Inside the drone's battery, a hard potted protection module sits 3 mm above the top of the cell stack. Apart from thin sense wires, only two soldered copper bars join it to the stack. Something has to fill the gap between those bars, support the module and keep it from rubbing on the cells.

From the common centre, the stack's top measures 158 × 78 mm and the module's underside 120 × 72 mm. The terminals' inner edges lie at x = ±40 mm. The module weighs 360 g and presses down with about 10 N at full thrust. The piece must insulate, and it goes in before the module is lowered. One per battery, 20,000 a year.

The solder joints shouldn't carry the module's vibration, so the pad supports as much of the underside as a plain rectangle between the terminals can. At 76 mm wide it stops 2 mm short of each terminal. At 74 mm deep it covers the module's full 72 mm and stays on the stack. The pressure is only 10 N / (76 × 72) mm² = 0.002 MPa.

It is 3 mm thick, the height of the gap, so it fills the space without pushing the module off its bars. EPDM rubber insulates and gives under shock where a hard spacer would rub. The pad is glued to the stack, which holds it while the module comes down.

With rounded corners and no holes, it is cut from sheet on a steel-rule die.

The part in CadQuery (millimetres):

```python
"""Cell pad."""

import cadquery as cq

CELL_PAD = 3

result = (
    cq.Workplane("XY")
    .rect(76, 74)
    .extrude(CELL_PAD)
    .edges("|Z")
    .fillet(3)
)
```
